- A short hollow journal on which one side of a robot's tilting wrist turns. The other side hangs on a gearbox, which alone locates the wrist endways.
- Datum: the side face of the aluminium wrist body, distances outward. The body has a 34 mm bore, 20 mm deep, and four M4 threads on 46 mm.
- Bearing: 60 x 78 x 10 mm, its inner ring from 3.5 to 13.5 mm. It is pressed on at the bench, before the journal goes in from outside.
- A fixed ring of 60 mm bore begins at 18.5 mm.
- Two flat cables pass through the middle, held by a turning hub with a 27.6 mm spigot and two M3 screws on 46 mm.
- About 500 N across the axis, with a factor of two.
- 200 a year.

The bearing seat has to run true with the spigot that centres the journal, so both are turned in one chucking from C45, and the seat is then ground. Steel keeps its press fit under a hard bearing ring.

- The seat is 60.02 mm, a light press. The load of 500 N is small for a 60 mm bearing; the size comes from the cable passage and the screws round it.
- A 66 mm collar, 4 mm thick, is the stop that the ring is pressed against. It ends at 17.5 mm, 1 mm short of the fixed ring. A grinding wheel can't clear a sharp corner between seat and collar, and the metal left there may hold the ring off its stop. So a groove 2 mm wide and 0.3 mm deep is turned into the seat, right at the collar; the ring keeps 8 mm of its 10 mm seat, and 2.7 mm of steel is left between the groove and the sunk screw heads' holes.
- The spigot enters the body by 4 mm, enough to centre it.
- Four M4 screws are sunk 4.5 mm, so their 4 mm heads lie below the end face, where the cable hub turns with the journal. Two M3 threads on the same circle hold that hub.
- The 28 mm bore takes the hub's spigot, and its edges are chamfered.

The model, in CadQuery:

```python
"""Trunnion."""

import math
import cadquery as cq

PITCH = {3: 0.5, 4: 0.7, 5: 0.8, 6: 1, 8: 1.25, 10: 1.5, 12: 1.75}
CLEARANCE = {3: 3.4, 4: 4.5, 5: 5.5, 6: 6.6, 8: 9, 10: 11, 12: 13.5, 16: 18}
COUNTERBORE = {4: 8, 5: 9, 6: 11, 12: 20}
PILOT_PLAY = 0.04
TILT_REDUCER_OUT_PCD = 46
BEARING, BEARING_GRIP = (60, 78, 10), 0.02  # its outer ring floats in a through bore: the gearbox on the other side locates the wrist
BEARING_Y = -47
WRIST_SIDE = 43.5
TRUNNION_SPIGOT, TRUNNION_BORE, TRUNNION_FLANGE, TRUNNION_COLLAR, TRUNNION_SINK = 34, 28, 66, 4, 4.5
TRUNNION_LENGTH = -BEARING_Y + BEARING[2] - WRIST_SIDE + TRUNNION_COLLAR


def tap_drill(size, pitch=None):
    return round(size - (pitch or PITCH[size]) + 0.001, 1)


def drill_depth(size, depth, pitch=None):
    return depth + math.ceil(2 * (pitch or PITCH[size]))


TRUNNION_SEAT = BEARING[0] + BEARING_GRIP
SEAT_GROOVE, SEAT_GROOVE_DEPTH = 2, 0.3  # the grinding wheel runs out in it, at the collar
TRUNNION_SECTION = [(TRUNNION_BORE + 2, -4), (TRUNNION_SPIGOT - 1, -4), (TRUNNION_SPIGOT - PILOT_PLAY, -3.5), (TRUNNION_SPIGOT - PILOT_PLAY, 0), (TRUNNION_SEAT - 2, 0), (TRUNNION_SEAT, 1), (TRUNNION_SEAT, TRUNNION_LENGTH - TRUNNION_COLLAR - SEAT_GROOVE),
                    (TRUNNION_SEAT - 2 * SEAT_GROOVE_DEPTH, TRUNNION_LENGTH - TRUNNION_COLLAR - SEAT_GROOVE), (TRUNNION_SEAT - 2 * SEAT_GROOVE_DEPTH, TRUNNION_LENGTH - TRUNNION_COLLAR),
                    (TRUNNION_FLANGE, TRUNNION_LENGTH - TRUNNION_COLLAR), (TRUNNION_FLANGE, TRUNNION_LENGTH), (TRUNNION_BORE + 6, TRUNNION_LENGTH), (TRUNNION_BORE, TRUNNION_LENGTH - 3), (TRUNNION_BORE, -3)]

trunnion = (
    cq.Workplane("XZ")
    .polyline([(diameter / 2, height) for diameter, height in TRUNNION_SECTION])
    .close()
    .revolve(360, (0, 0, 0), (0, 1, 0))
    .copyWorkplane(cq.Workplane("XY", origin=(0, 0, TRUNNION_LENGTH)))
    .polarArray(TILT_REDUCER_OUT_PCD / 2, 0, 360, 4)
    .cboreHole(CLEARANCE[4], COUNTERBORE[4], TRUNNION_SINK, TRUNNION_LENGTH)
    # blind threads, with the tap drill's run-on below them
    .polarArray(TILT_REDUCER_OUT_PCD / 2, 45, 360, 2)
    .cboreHole(tap_drill(3), 3, 7, drill_depth(3, 7))
)

result = trunnion
```
